A 6.4 mm silicone drain hose follows a moving plate carrier through a level loop of 20 mm radius. This part supports the loop's fixed leg, whose middle runs along y 223, z 60.7, with x from the machine's centre line, y from its front edge and z from the bench. The bend's centre rolls between x -45 and -116, and a clip with its screw at x -38, y 215 holds the hose's end. A shelf overhead has its underside at z 86.5, holes at x -112 and -58, y 218, and an upward bend that starts at x -49.5. Below, the carriage sweeps by up to z 53 and back to y 211, and behind that its belt clamp passes at up to z 48.6 and back to y 232.5. The belt's idler block stands under this part from x -98 to -86, up to z 51 and back to y 217. Plates on top of the carriage reach back to y 206. The load is only the hose and its water, under 1 N, but the hose rubs here at every wash. 1,500 a year.

The hose needs a floor and a back wall, and the shelf above gives them a fixed place to hang from. A channel folded from 1.5 mm galvanised sheet gives all three faces: floor, wall and a top flange that hangs from the shelf.

The floor's underside is at z 55, 2 mm over the carriage, and its front edge at y 209.5 stays 3.5 mm behind the plates that ride on top. The wall's inner face at y 227.2 is 1 mm behind the hose, the thickness of the clip's band, so the hose lies straight in its clip.

It runs from x -118, just past the last position of the bend's centre, to x -30, beyond the clip. The top flange stops at x -51, before the shelf's bend, and from there the wall is only as high as z 66.

Pressed-in M3 nuts take the shelf's screws and the clip's. The part is tumbled after folding, because a sharp edge would wear through the silicone.

The model, in build123d:

```python
"""Hose tray. Hangs under the shelf, above the idler and the belt, and carries the fixed leg of the drain hose's loop."""

from build123d import *

SHEET = 1.5
PLATE_T = 2
CLINCH_HOLE = {3: 4.2, 4: 5.4}
SHELF_Y = (212, 279)
SHELF_Z = 88
X_TRAVEL = 140
CARRIAGE_Z = (32, 53)
HOSE_D, HOSE_R, HOSE_CLIP = 6.4, 20, (8, 1, 8)  # 3.2 x 6.4 silicone, and its bends; a P-clip's width, band and reach to its screw
LOOP_Y, LOOP_FLOOR = (183, 183 + 2 * HOSE_R), CARRIAGE_Z[1] + PLATE_T  # the moving and the fixed leg; the underside of the rail and the tray that carry them
LOOP_SIDE = HOSE_CLIP[1] + HOSE_D / 2
LOOP_X, LOOP_CLIPS = -45, (31, -38)  # the bend's centre at home, which moves half as far as the carrier; the clips on rail and tray
TRAY_X, TRAY_FRONT, TRAY_TOP, TRAY_SCREWS = (LOOP_X - X_TRAVEL / 2 - 3, -51, -30), 209.5, 66, ((-112, 218), (-58, 218))  # left, end of its top flange, right


def block(x0, x1, y0, y1, z0, z1, mode=Mode.ADD):
    """A box between its faces, in the part being built."""
    with Locations(((x0 + x1) / 2, (y0 + y1) / 2, (z0 + z1) / 2)):
        Box(abs(x1 - x0), abs(y1 - y0), abs(z1 - z0), mode=mode)


def rod(at, way, d, length, d_end=None, mode=Mode.ADD):
    """A cylinder or cone from a point along a direction, in the part being built."""
    with Locations(Plane(at, z_dir=way)):
        if d_end is None:
            Cylinder(d / 2, length, align=(Align.CENTER, Align.CENTER, Align.MIN), mode=mode)
        else:
            Cone(d / 2, d_end / 2, length, align=(Align.CENTER, Align.CENTER, Align.MIN), mode=mode)


def bore(at, way, d, depth, d_end=None):
    rod(at, way, d, depth, d_end, Mode.SUBTRACT)


UP = (0, 0, 1)
DOWN = (0, 0, -1)
RIGHT = (1, 0, 0)


def strip(path, t):
    """Section of a sheet folded square: path runs along one face, the metal lies to its left, and the bends have a radius of t."""
    points = [Vector(p) for p in path]
    lefts = [Vector(a.Y - b.Y, b.X - a.X).normalized() * t for a, b in zip(points, points[1:])]
    others = [p + n for p, n in zip(points, [lefts[0], *(a + b for a, b in zip(lefts, lefts[1:])), lefts[-1]])]
    with BuildSketch() as section:
        Polygon(*points, *others[::-1], align=None)
        for k in range(1, len(points) - 1):
            turns_left = lefts[k - 1].cross(lefts[k]).Z > 0
            for corner, r in ((points[k], 2 * t if turns_left else t), (others[k], t if turns_left else 2 * t)):
                fillet(section.vertices().sort_by_distance(corner)[0], r)
    return section.sketch


def fold_along_x(path, t, x0, x1):
    """A folded sheet whose section is given in y and z."""
    extrude(Plane.YZ.offset(x0) * strip(path, t), amount=x1 - x0, dir=RIGHT)


CLIP_SCREWS = {"rail": (LOOP_CLIPS[0], LOOP_Y[0] + HOSE_CLIP[2]), "tray": (LOOP_CLIPS[1], LOOP_Y[1] - HOSE_CLIP[2])}

(left, flange_end, right), wall, top = TRAY_X, LOOP_Y[1] + LOOP_SIDE + SHEET, SHELF_Z - SHEET
with BuildPart() as part:
    fold_along_x([(TRAY_FRONT, LOOP_FLOOR), (wall, LOOP_FLOOR), (wall, top), (SHELF_Y[0], top)], SHEET, left, right)
    block(flange_end, right, TRAY_FRONT, wall, TRAY_TOP, top, Mode.SUBTRACT)
    fillet(part.edges().filter_by(Axis.Z).group_by(Axis.Y)[0], 3)
    for x, y in TRAY_SCREWS:
        bore((x, y, top), DOWN, CLINCH_HOLE[3], SHEET)
    bore((*CLIP_SCREWS["tray"], LOOP_FLOOR), UP, CLINCH_HOLE[3], SHEET)

result = part.part
```
